The upper perch of a cat house is the end of a boarded floor, and it is narrower than the floor. The board at the perch's inner edge is cut back there and needs help. Measure outward from the outer face of the last cross batten under the floor.

- The board is 9 mm thick and 74 mm wide. From 22 mm outward only 56 mm of the width remains, and 8.5 mm of that is rebated to half thickness.
- A nosing under the perch's outer edge begins at 160 mm. It ties this board to the next three.
- Batten and nosing are 9 mm thick, and nothing may hang below them, since the floor slides out through a slot.
- Load: 150 N, 171 mm out, at this edge.
- Outdoors, washed with a hose; 10,000 a year.

At the cut-back, 149 mm inside the load, the bending moment is up to 22.4 Nm. The board's 47.5 mm of full thickness has a section modulus of 641 mm³, so alone it would see 35 MPa, too much for spruce of 24 MPa. A strip 20 mm wide and 9 mm thick, glued beneath the cut edge, doubles the depth there and brings the stress to about 17 MPa.

The strip is plain spruce, sawn square, with its grain along the perch. At 160 mm it fills the whole length between batten and nosing, and 9 mm keeps it level with both.

It has one weakness. It stops against the batten, so at that joint the board is on its own again and relies on the nosing to pass part of the load to the neighbouring boards. That place needs a load test.

CAD program (CadQuery, mm):

```python
"""Step runner."""

import cadquery as cq

WIDTH = 540
PLANK_T = 9
STRIP_X = WIDTH / 2 + 15
LEDGE_X = WIDTH / 2 + 175
RUNNER = 20

length = LEDGE_X - STRIP_X
width = RUNNER

result = cq.Workplane("XY").box(length, width, PLANK_T, centered=(False, True, False))
```
